Each foot of a child's walking exoskeleton hangs between two side pieces, and this is the right-hand one, needed 60 times a year. From the ankle axis and the piece's inner face: a 10 × 22 × 6 mm bearing sits on the axis; a 5 mm pin on the shank, 27 mm below, enters by 5 mm and must stop the foot at 15° toes up and 25° down; the drive brings 0.5 kN to a pin with an 8 mm shank, 66 mm behind and 34 below. The footplate's top lies 45.5 mm below, with M4 holes 26 mm ahead and behind, 3.5 mm outboard; a strap end takes an M4 screw 55 mm ahead and 32 below, its inner face 4 mm outboard; a sensor cap takes M3 screws 18.5 mm ahead and behind. At push-off 190 N bears on the footplate 90 mm ahead.

I choose a 7 mm plate of 7075: 6 mm for the bearing and a 1 mm lip that keeps it in. The same thickness leaves 1.5 mm on each side of the M4 threads in the lower edge, where the footplate hangs.

The ankle's limits are cut straight into the plate as a curved slot, 5.6 mm wide at 27 mm radius, so the shank's pin needs no separate stop. A tail runs back to the drive's pin.

In front, a nose 20.5 mm high carries the strap and backs the footplate at push-off. It is thinned to 4 mm so that the strap lies where it should. At its root it sees 190 × 0.058 = 11 N m on 280 mm³, or 39 MPa. Three windows take out weight. The outline and seats are milled from one side and the nose from the other; the edge threads follow in a jig.

The model, in build123d:

```python
"""Foot bracket right.

From the ankle axis at the inner face, x runs backward, y down and z outboard. The left one, which is drawn first and mirrored, has y up.
"""

import math
from functools import cache
from build123d import *

ANKLE_Z = 50
ANKLE_RANGE = (-25, 15)
PITCH = {3: 0.5, 4: 0.7, 5: 0.8}
LEAD_IN = 0.4
SEAT = 0.008  # interference of a bearing's rings: m5 on shafts, N7 in bores
STOP_TRACK = 5.6
HEEL_Y, HEEL_Z, HEEL_SHANK = 66, 16, 8  # lower pivot of the ankle drive
BAR_T = 6
SHANK_GAP = 78
BRACKET_T = 7
HINGE_GAP = 1
ANKLE_STOP_R = 27
SOLE_T = 3
TREAD_T = 1.5
SOLE_SCREWS = (-26, 26)
FOOT_RIVET = (-55, 18)
FOOT_TAB_X = 50
CAP_SCREWS = 37
BRACKET_IN = SHANK_GAP / 2 + BAR_T + HINGE_GAP
CUT = Mode.SUBTRACT


def polar(radius, angle, centre=(0, 0)):
    return centre[0] + radius * math.cos(math.radians(angle)), centre[1] + radius * math.sin(math.radians(angle))


def ring(diameter, count, start=0, centre=(0, 0)):
    return [polar(diameter / 2, start + 360 * k / count, centre) for k in range(count)]


MIDDLE = [(0, 0)]


def rounding(before, corner, after):
    """Start, middle and end of the arc at a corner (x, y, radius)."""
    here = Vector(*corner[:2])
    if len(corner) < 3:
        return here, here, here
    back, on = (Vector(*before[:2]) - here).normalized(), (Vector(*after[:2]) - here).normalized()
    half = math.acos(back.dot(on)) / 2
    reach = corner[2] / math.tan(half)
    return here + back * reach, here + (back + on).normalized() * (corner[2] / math.sin(half) - corner[2]), here + on * reach


def outline(*points):
    """A sketch through corners (x, y) or (x, y, radius)."""
    arcs = [rounding(points[k - 1], point, points[(k + 1) % len(points)]) for k, point in enumerate(points)]
    with BuildSketch() as sketch:
        with BuildLine():
            for k, (start, middle, end) in enumerate(arcs):
                if (arcs[k - 1][2] - start).length > 1e-6:
                    Line(arcs[k - 1][2], start)
                if (end - start).length > 1e-6:
                    ThreePointArc(start, middle, end)
        make_face()
    return sketch.sketch


def oblong(x0, x1, y0, y1, radius=0):
    return outline(*[(x, y, radius)[: 3 if radius else 2] for x, y in ((x0, y0), (x1, y0), (x1, y1), (x0, y1))])


def discs(points, diameter):
    with BuildSketch() as sketch:
        with Locations(*points):
            Circle(diameter / 2)
    return sketch.sketch


def pad(sketch, start, end, plane=Plane.XY, mode=Mode.ADD):
    extrude(plane.offset(start) * sketch, end - start, dir=plane.z_dir, mode=mode)


def pocket(sketch, start, end, plane=Plane.XY):
    pad(sketch, start, end, plane, CUT)


def drilled(points, diameter, start, end, plane=Plane.XY):
    pocket(discs(points, diameter), start, end, plane)


def turned(*profile, at=(0, 0), plane=Plane.XY, mode=Mode.ADD):
    """Revolves corners (diameter, z) or (diameter, z, radius)."""
    origin = plane.from_local_coords(at)
    section = Plane(origin, plane.x_dir, -plane.y_dir) * outline(*[(d / 2, *rest) for d, *rest in profile])
    revolve(section, Axis(origin, plane.z_dir), mode=mode)


def bored(points, diameter, mouth, floor, plane=Plane.XY):
    """A seat with a lead-in at its mouth."""
    lead = math.copysign(LEAD_IN, floor - mouth)
    for point in points:
        turned((0, mouth), (diameter + 2 * LEAD_IN, mouth), (diameter, mouth + lead), (diameter, floor), (0, floor), at=point, plane=plane, mode=CUT)


def tapped(points, size, mouth, end, plane=Plane.XY):
    """A blind thread, with its core hole two pitches deeper and the drill's point."""
    way, core = math.copysign(1, end - mouth), size - PITCH[size]
    floor = end + way * 2 * PITCH[size]
    for point in points:
        turned((0, mouth), (size, mouth), (size, end), (core, end), (core, floor), (0, floor + way * 0.3 * core), at=point, plane=plane, mode=CUT)


def hinge_seat():
    """The seat of a bearing 6900 against a lip."""
    bored(MIDDLE, 22 - SEAT, 0, 6)
    drilled(MIDDLE, 18, 0, BRACKET_T)
    drilled(ring(CAP_SCREWS, 2), 3, 0, BRACKET_T)


@cache
def make_foot_bracket_left():
    sole, heel = TREAD_T + SOLE_T - ANKLE_Z, HEEL_Z - ANKLE_Z
    y, z = FOOT_RIVET[0], FOOT_RIVET[1] - ANKLE_Z
    with BuildPart() as part:
        pad(outline((y - 8, sole), (34, sole), (HEEL_Y + 8, heel - 8, 7), (HEEL_Y + 8, heel + 6, 7), (30, -16, 12), (20, 15, 14), (-20, 15, 14), (-30, z + 7, 6), (y - 8, z + 7, 6)), 0, BRACKET_T)
        pocket(oblong(y - 8, -32, sole, 0), FOOT_TAB_X - BRACKET_IN, BRACKET_T)  # its nose carries the strap and backs the footplate at toe-off
        for window in (oblong(32, 45, -39, -25, 5.2), oblong(-19, 19, -41.5, -34, 2.6), outline((14, -12, 2.6), (23, -12, 2.6), (26, -28, 2.6), (15, -28, 2.6))):
            pocket(window, 0, BRACKET_T)
        drilled([(y, z)], 4, 0, BRACKET_T)
        hinge_seat()
        with BuildSketch():
            SlotArc(Edge.make_circle(ANKLE_STOP_R, start_angle=270 + ANKLE_RANGE[0], end_angle=270 + ANKLE_RANGE[1]), STOP_TRACK)  # the stop pin's track
        extrude(amount=BRACKET_T, mode=CUT)
        bored([(HEEL_Y, heel)], HEEL_SHANK, 0, BRACKET_T)
        tapped([(y, BRACKET_T / 2) for y in SOLE_SCREWS], 4, -sole, -sole - 11, Plane.XZ)
    return part.part


piece = make_foot_bracket_left()

with BuildPart() as part:
    add(piece)
    mirror(about=Plane.XZ, mode=Mode.REPLACE)

result = part.part
```
